Five connectors on a circuit board look out through one window in a moulded rear wall. This part fills the window around them. 1,500 a year are needed.

Seen from behind, with zero at the centre of the 25-way connector: the window runs from 27 mm left to 116 mm right, and from 9.9 mm below to 14.1 mm above. The 25-way shell is 38.6 × 8 mm with M3 threads 47 mm apart. The 9-way shell, centred 47 mm right, is 16.6 × 8 mm with threads 25 mm apart. Three round sockets with 9.6 mm mouths are at 73, 90 and 107 mm. All connector faces lie in one plane, 1.3 mm inside the wall's inner face below the window and a little more above it. Board and connectors are fitted from below, after the wall is in place, and leave again for service.

Because the board has to come out, I fix this plate to the connectors and not to the wall. The jack posts of the two D-shaped connectors pass through four 3.2 mm holes and clamp it to their faces. It travels with the board.

The space between connector faces and wall is 1.3 mm at its narrowest, so I take 1 mm: flat 5052 sheet, laser cut and anodised black. At 149 × 30 mm it laps 3 mm behind the window on every side, which hides small errors in the board's position.

The cut-outs are 40 × 10 mm and 18.5 × 10 mm, which leaves 0.7 mm or more round each shell. The round sockets get 11 mm holes, wider than their mouths so that the plate doesn't stop a plug. Between cut-out and screw holes a web of 1.9 mm remains at the 25-way connector and 1.65 mm at the 9-way.

CAD program (CadQuery, mm):

```python
"""Port plate, drawn as seen from behind: x to the right, y up.

The origin is the whole instrument's, so the centre of the 25-way connector is at (-174, 29.9).
The connector faces lie at z = 0 and the wall is on the +z side.
"""

import cadquery as cq

PORT_Z = 29.9
PORT_WINDOW = (-201, -58, 20, 44)
PARALLEL_X, SERIAL_X, DIN_X = -174, -127, (-101, -84, -67)
JACKS = [x + side * pitch / 2 for x, pitch in ((PARALLEL_X, 47), (SERIAL_X, 25)) for side in (-1, 1)]
THICKNESS = 1
OVERLAP = 3

x0, x1, y0, y1 = PORT_WINDOW

result = (
    cq.Workplane("XY")
    .center((x0 + x1) / 2, (y0 + y1) / 2)
    .rect(x1 - x0 + 2 * OVERLAP, y1 - y0 + 2 * OVERLAP)
    .extrude(THICKNESS)
    .edges("|Z")
    .fillet(1.5)
)

for x, w in ((PARALLEL_X, 40), (SERIAL_X, 18.5)):
    opening = (
        cq.Workplane("XY")
        .center(x, PORT_Z)
        .rect(w, 10)
        .extrude(THICKNESS)
        .edges("|Z")
        .fillet(2)
    )
    result = result.cut(opening)

result = result.cut(
    cq.Workplane("XY").pushPoints([(x, PORT_Z) for x in JACKS]).circle(3.2 / 2).extrude(THICKNESS)
)
result = result.cut(
    cq.Workplane("XY").pushPoints([(x, PORT_Z) for x in DIN_X]).circle(11 / 2).extrude(THICKNESS)
)
```
